A robot's road wheel is split into two halves, and this is the one next to the chassis. 12,000 are needed each year. Measure from the wheel's middle plane, positive towards the chassis.

- The outer half brings a spigot: 8.2 mm wide at its shoulder, which lies at -3 mm, and 9 mm long with 0.7 degrees of taper a side. The joint is permanent.
- A fixed 4 mm plain shank runs right through. A 9 mm washer on it faces the wheel at +24 mm and must not clamp it.
- The tyre is a soft ring with a 41 mm free bore, seated from 14 to 19 mm. It must be stopped from moving towards the middle plane.
- Guide horns on the track pass at up to 12.3 mm, down to a radius of 19.5 mm.
- 18 N on this tyre at worst, 180 rpm, dry floors.

The piece has to reach from beyond the middle plane to the chassis washer without a thick lump in the hub. I mould it in ABS as a hollow barrel, which the mould's core forms.

The socket opens at -3 mm with 8.3 mm and narrows at the spigot's taper, leaving 0.05 mm a side for solvent cement. It runs on to about 17 mm, well past the spigot's tip at 6 mm, so the wall stays between 1.5 and 2 mm.

Beyond it a boss, 8.2 mm outside and nearly 6 mm long, carries the wheel on the shank. Its bore is 4.2 mm at the washer's end and opens to 4.34 mm at the socket, as the core needs draft, so a new wheel bears on the narrow end only. Once 0.01 mm has worn away there, it bears over 0.8 mm, and 18 N gives 18 / (4 × 0.8) = 5.6 MPa. After 0.07 mm it bears over the whole length, at 18 / (4 × 5.8) = 0.8 MPa. The boss ends at 23.7 mm, 0.3 mm short of the washer, so the wheel stays free.

The rim is 42 mm, 1 mm over the tyre's bore. Its 44 mm flange, from 12.8 to 14 mm, stops the tyre and clears the horns.

The part in CadQuery (millimetres):

```python
"""Inner wheel disc."""

import math
import cadquery as cq

DRAFT, BLEND = math.tan(math.radians(0.7)), 0.6
RIM_R = 21
FLANGE_R = 22
RIM_BORE_R = 19.2
FLANGE_Z, TYRE_Z, FACE_Z = 12.8, 14, 19
DISH_Z, DISH_T = 17.9, 1.8
HUB_R = 7.5
BARREL_R = 5.9
AXLE_BORE_R = 2.1
SPIGOT_R = 4.1
SPIGOT_PLAY = 0.05
JOINT_Z = 3
BOSS_Z = 23.7


def rounded_polygon(corners):
    """A sketch through (x, y) or (x, y, corner radius)."""
    points = [c[:2] for c in corners]
    sketch = cq.Sketch().polygon([*points, points[0]])
    for x, y, r in (c for c in corners if len(c) == 3):
        sketch = sketch.reset().vertices(cq.selectors.NearestToPointSelector((x, y, 0))).fillet(r)
    return sketch.reset()


def disc_outline():
    """From under the dish, round the rim and over the face to the hub."""
    under = DISH_Z - DISH_T
    return [(BARREL_R, under + 0.3, BLEND), (RIM_BORE_R, under, BLEND), (RIM_BORE_R + 0.1, FLANGE_Z), (FLANGE_R, FLANGE_Z), (FLANGE_R - 0.05, TYRE_Z), (RIM_R, TYRE_Z),
            (RIM_R - DRAFT * (FACE_Z - TYRE_Z), FACE_Z), (RIM_R - 1, FACE_Z), (RIM_R - 1.6, DISH_Z, BLEND), (HUB_R + 0.2, DISH_Z + 0.3, BLEND), (HUB_R, FACE_Z)]


under, mouth = DISH_Z - DISH_T, SPIGOT_R + SPIGOT_PLAY
profile = rounded_polygon([*disc_outline(), (SPIGOT_R + 0.1, FACE_Z, BLEND), (SPIGOT_R, BOSS_Z), (AXLE_BORE_R, BOSS_Z), (AXLE_BORE_R + DRAFT * (BOSS_Z - DISH_Z), DISH_Z),
                           (mouth - DRAFT * (DISH_Z + JOINT_Z), DISH_Z - DISH_T / 2, BLEND), (mouth, -JOINT_Z), (BARREL_R - DRAFT * (under + JOINT_Z), -JOINT_Z)])

result = cq.Workplane("XZ").placeSketch(profile).revolve(360, (0, 0, 0), (0, 1, 0))
```
